An oil-filled 400 kVA transformer cools without pumps. This part is one long side of its tank, between a lower and an upper steel band.

- The bands are 4 mm thick and 800 mm apart. Their inner faces and this wall's lie in one plane, the datum.
- The tank is 1100 mm long inside. The end walls, 1.2 mm thick, butt against this wall's inner face.
- At full load it gives off about 1.8 kW, its share by length of an estimated 5 kW. The air outside the house may be at 40 °C.
- Oil stands up to 1.4 m above the lower edge, which is 12 kPa. Nothing may seep.
- Drips must fall inside a kerb whose inner face is 173 mm out from the datum.
- The air is damp and dusty.
- 600 a year.

A flat wall of 1.1 x 0.8 m has only 0.9 m², so 1.8 kW would load it with 2 kW/m². I fold it into 23 hollow fins. Their sides add 23 x 2 x 0.77 x 0.15 = 5.3 m², which brings the load down to about 300 W/m². The oil temperature is still to be tested.

The fins reach 150 mm from the datum, inside the kerb. Each holds a 6 mm layer of oil that opens into the tank. At 45 mm pitch, 36.6 mm stays free between fins for rising air.

DC01 strip, 1.2 mm thick, takes the tight folds. Fins and wall are one strip, so only the fins' ends need closing welds. Under 12 kPa a fin's side, held at both edges, sees 0.012 x 150² / (2 x 1.2²) = 94 MPa.

The fins stop 15 mm short of the upper and lower edges. That flat rim is welded to the bands. Paint keeps off the damp.

The part in CadQuery (millimetres):

```python
"""Long finned wall."""

import cadquery as cq

TANK_L = 1100
FINNED_H = 800
FIN_T, FIN_GAP, FIN_DEPTH, FIN_PITCH, FIN_RIM, FIN_COUNTS = 1.2, 6, 150, 45, 15, (23, 8)

length = TANK_L + 2 * FIN_T
count = FIN_COUNTS[0]

fins = cq.Workplane("XZ", origin=(length / 2, 0, FINNED_H / 2)).rarray(FIN_PITCH, 1, count, 1)
outer = fins.rect(FIN_GAP + 2 * FIN_T, FINNED_H - 2 * FIN_RIM).extrude(-FIN_DEPTH)
inner = fins.rect(FIN_GAP, FINNED_H - 2 * (FIN_RIM + FIN_T)).extrude(-(FIN_DEPTH - FIN_T))

wall = (
    cq.Workplane("XY")
    .box(length, FIN_T, FINNED_H, centered=False)
    .union(outer)
    .cut(inner)
)

result = wall
```
